Six clips, 1800 a year, hold the door of an outdoor electrical case shut against its sponge gasket, each with an estimated 300 N. A clip is drawn by an M6 bolt against the flat front of a post; from the bolt's axis at that face, the front of the door's lip lies 22.8 forward, the lip's edge 13.5 toward the case and the door's flange at least 23 toward the case. Along one side the post has a flange, its inner face 16.5 from the bolt's axis, that stands 14.5 forward of the seat and stops the clip's swing. When the bolt is slackened by four turns (4 mm), the clip must swing aside by finger and stay clear of the lip by its own weight, on top of the case, at its side and under its floor, without coming off the bolt. A socket has to reach the bolt's head.

The clip has to reach over the lip, pull it back to a set depth, and then get out of the way while still on its bolt. A Z folded from 2 mm 316 sheet does so. The tab seats on the post, the web runs forward 8 from the bolt's axis, so that a socket up to 16 across passes, and the hook comes down in front of the lip. It overlaps the lip by 6.5 and stays at least 3 off the door's flange. With the tab metal to metal on the post, more torque can't crush the gasket.

The clip is 34 long with its bolt only 7 from one end, so once it is turned aside, its heavy end keeps it there. On top of the case it does so by leaning, just past upright, on the post's flange, which stands beside the clip's short end; the tab's far corner is cut back to let it turn that far. The hook is cut back near the bolt, where it would otherwise still catch the lip.

The hole is 7.5, wide enough that the clip can't cock and lock on the bolt. It lies 2.25 from a bend, so it is drilled after folding.

The model, in build123d:

```python
"""Clamp clip. Hooks over the door's lip; the bolt stands near one end, where the hook is cut back, so that a slackened clip hangs clear of the lip."""

from math import cos, radians, sin, tan
from build123d import *

SHEET = 2
BEND_R = 2
BEND = SHEET + BEND_R
CASE_D = 450
GASKET_GAP = 4
DOOR_X = CASE_D + GASKET_GAP + SHEET
DOOR_DEPTH = 18
LIP_L = 10.5
LIP_LEAN = 10
LIP_X = DOOR_X - DOOR_DEPTH + SHEET / 2 + LIP_L * sin(radians(LIP_LEAN)) + SHEET / 2 * cos(radians(LIP_LEAN))
CLAMP_X = 419  # the post's seat
CLIP_W, CLIP_END, CLIP_TAB, CLIP_WEB, CLIP_HOOK = 34, 7, 9, 8, 20  # the last four from the bolt's axis; a socket passes the web
CLIP_NOTCH, CLIP_HEEL, CLIP_SLANT = 5, 15, 30  # hook and tab are cut back at opposite ends
CLIP_HOLE = 7.5  # so wide that the clip can't cock and lock on its bolt


def folded(points, t=SHEET, r=BEND_R):
    """The section of a sheet t thick, bent at radius r, whose middle runs through points."""
    with BuildSketch() as section:
        with BuildLine():
            FilletPolyline(*points, radius=r + t / 2)
        trace(line_width=t)
    return section.sketch


web, hook = -CLIP_WEB - SHEET / 2, LIP_X - CLAMP_X + SHEET / 2
root, notch, far, slant = -CLIP_WEB - BEND, CLIP_END - CLIP_NOTCH, CLIP_END - CLIP_W, tan(radians(CLIP_SLANT))
with BuildPart() as clip:
    section = folded([(SHEET / 2, CLIP_TAB), (SHEET / 2, web), (hook, web), (hook, -CLIP_HOOK)])
    extrude(Plane.XY.offset(CLIP_END) * section, CLIP_W, dir=(0, 0, -1))
    with BuildSketch(Plane.YZ.offset(hook)):
        Polygon((0, CLIP_END), (-CLIP_HOOK, CLIP_END), (-CLIP_HOOK, notch - (CLIP_HOOK + root) / slant), (root, notch), (0, notch), align=None)
    extrude(amount=BEND, both=True, mode=Mode.SUBTRACT)
    with BuildSketch(Plane.YZ):
        Polygon((CLIP_TAB, far), (CLIP_TAB, CLIP_END - CLIP_HEEL), (CLIP_TAB - (CLIP_W - CLIP_HEEL) * slant, far), align=None)
        Circle(CLIP_HOLE / 2)
    extrude(amount=SHEET, mode=Mode.SUBTRACT)

result = clip.part
```
